Rails of 22 mm tube under a spraying drone are gripped by two-part clamps, and this is the lower part, used nine times on each aircraft and so 1,800 times a year. Measured from the rail's axis, the upper part ends 0.5 mm above it and has M5 threads 17 mm to each side, for screws put in from below; on one clamp the same screws also hold a small radar against the underside. When two people lift the aircraft by its rails, a rail may press down into this part with 300 N, and it is hosed down daily.

Nothing but a half-round seat, two screws and a flat back is needed, so it is milled from 6061-T6 plate and drilled in a jig.

The block is 46 mm wide, 26 mm long and 14.5 mm high, which leaves 4 mm under the rail. Taken as a beam over the 34 mm between the screws, that section carries 300 N at 37 N/mm². Tightening can bend it more: 1 kN a screw gives up to 245 N/mm² if the rail bears only at the bottom, so the torque has to be limited to about 1 N·m.

The top stops 0.5 mm short of the rail's middle. With the upper part's 0.5 mm this makes a 1 mm gap, so the screws tighten on the tube and not on the other half.

Clearance holes of 5.5 mm leave 3.25 mm of metal beside the seat. The back is flat, so that screw heads or the radar's plate lie square on it.

The model, in CadQuery:

```python
"""Clamp half, drawn upside down: the rail's axis is the Y axis, and the flat back is on top, at Z = 15."""

import cadquery as cq

SIDES = (1, -1)
CLEAR = {3: 3.4, 4: 4.5, 5: 5.5, 6: 6.6}

CLAMP_GAP = 1  # what the screws can draw up
RAIL_D = 22
CLAMP_W = 46
CLAMP_L = 26
CLAMP_BACK = 15
CLAMP_SCREW = 17
CLAMP_HOLES = [(side * CLAMP_SCREW, 0) for side in SIDES]

# The section of a rail clamp: a half-round seat, and a gap to the other half.
seat = cq.Workplane("XZ").circle(RAIL_D / 2).extrude(CLAMP_L / 2, both=True)

half = (
    cq.Workplane("XY", origin=(0, 0, CLAMP_GAP / 2))
    .box(CLAMP_W, CLAMP_L, CLAMP_BACK - CLAMP_GAP / 2, centered=(True, True, False))
    .edges("|Y and <Z")
    .fillet(1)
    .edges("|Y and >Z")
    .fillet(2)
    .cut(seat)
    .faces(">Z")
    .workplane(origin=(0, 0, CLAMP_BACK))
    .pushPoints(CLAMP_HOLES)
    .hole(CLEAR[5])
)

result = half
```
